Behind a motor's core, 24 stiff wire ends must enter a ring-shaped circuit board all at once, and the board's live terminals must be kept apart from the coils. Design the part between them. Datum: the core's rear face.

- Coils reach 7.9 mm. Their insulator's outer corners lie at radius 41.2 mm and can centre the part.
- Wire ends: 1.6 mm, two for each of twelve teeth, at (4.4, 39.4) and (-5.9, 37.9) from the tooth's centre line, repeated every 30°.
- Board: front face at 13 mm, 83.5 mm outside, 44 mm bore, 2 mm holes. Three terminals hang 3 mm below it.
- Housing bore: 90 mm. The core's outer ring offers a flat to stand on.
- Lead window: its silicone grommet reaches in through the housing to 42.7 mm from the axis, from 2.8 mm upward, and needs a stop there.

The stator is later dipped in varnish and baked, and runs hot at class F. 6,000 a year.

This is a cap with posts, moulded in PPS-GF40, which insulates, stands soldering close by, and survives the varnish oven.

A 1.3 mm skirt stands on the core's outer ring. Its outside, 85.4 mm across at the foot, just reaches the lead grommet and keeps it from slipping inward. Its 82.8 mm bore fits over the insulator with about 0.2 mm of play, and that centres all 24 holes together.

The roof's underside is at 8.4 mm, 0.5 mm above the coils. It is 1.4 mm thick and forms the barrier to the terminals, which end 0.2 mm above it. The roof is open inside 44 mm, like the board.

Twenty-four posts, 4.6 mm across at the root, carry the board at 13 mm. Each is hollow from below: a funnel that narrows from 3 to 1.8 mm. A wire end that is up to 0.7 mm off still enters, and leaves the post within 0.1 mm of centre, inside the board's 2 mm hole. The funnels' taper also lets their core pins draw.

The part in CadQuery (millimetres):

```python
"""Board spacer. A cap over the rear coil ends, centred by the insulator's noses. Its 24 posts carry the board, and their funnels guide the wires into it."""

from math import atan2, cos, degrees, hypot, radians, sin, tan
import cadquery as cq

LEAD_IN = 0.5
SLOTS = 12
HALF_PITCH = 180 / SLOTS
TOOTH_W = 6.4
LINER_T = 0.2
WIRE_PITCH = 1.66
FIRST_ROW = 38.7
START_JOG = 0.7
COIL_PLAY = 0.2
SPACER_BORE, SPACER_H, SPACER_WALL, SPACER_ROOM, SPACER_ROOF = 82.8, 13, 1.3, 8.4, 1.4
POST_D, FUNNEL_D, POST_HOLE_D = 4.6, 3, 1.8
RING_BORE = 44


def polar(r, angle):
    return r * cos(radians(angle)), r * sin(radians(angle))


def lean(depth, angle):
    return depth * tan(radians(angle))


TEETH = [HALF_PITCH * (1 + 2 * k) for k in range(SLOTS)]


def coil_pins():
    """Start and finish of each coil, in the motor's frame."""
    x = TOOTH_W / 2 + LINER_T + COIL_PLAY + WIRE_PITCH / 2
    out, down = polar(WIRE_PITCH, 30)
    # The start steps outward, clear of the last turn.
    ends = [(x, FIRST_ROW + START_JOG), (-x - out, FIRST_ROW - down)]
    return [polar(hypot(px, py), degrees(atan2(py, px)) + angle) for angle in TEETH for px, py in ends]


r, roof = SPACER_BORE / 2, SPACER_ROOM + SPACER_ROOF
pins = coil_pins()

cap = (
    cq.Workplane("XZ")
    .polyline([
        (r + 0.1, 0),
        (r + SPACER_WALL, 0),
        (r + SPACER_WALL - lean(roof, 0.7), roof),
        (RING_BORE / 2, roof),
        (RING_BORE / 2, SPACER_ROOM),
        (r - lean(SPACER_ROOM, 0.7), SPACER_ROOM),
        (r, LEAD_IN),
    ])
    .close()
    .revolve(360, (0, 0, 0), (0, 1, 0))
    .faces(">Z")
    .edges(cq.selectors.RadiusNthSelector(-1))
    .fillet(0.4)
)

posts = (
    cq.Workplane("XY", origin=(0, 0, roof))
    .pushPoints(pins)
    .circle(POST_D / 2)
    .extrude(SPACER_H - roof, taper=4)
)

funnel = cq.Solid.makeCone(FUNNEL_D / 2, POST_HOLE_D / 2, SPACER_H - SPACER_ROOM)
funnels = (
    cq.Workplane("XY", origin=(0, 0, SPACER_ROOM))
    .pushPoints(pins)
    .eachpoint(lambda loc: funnel.moved(loc), useLocalCoordinates=True)
)

result = cap.union(posts).cut(funnels)
```
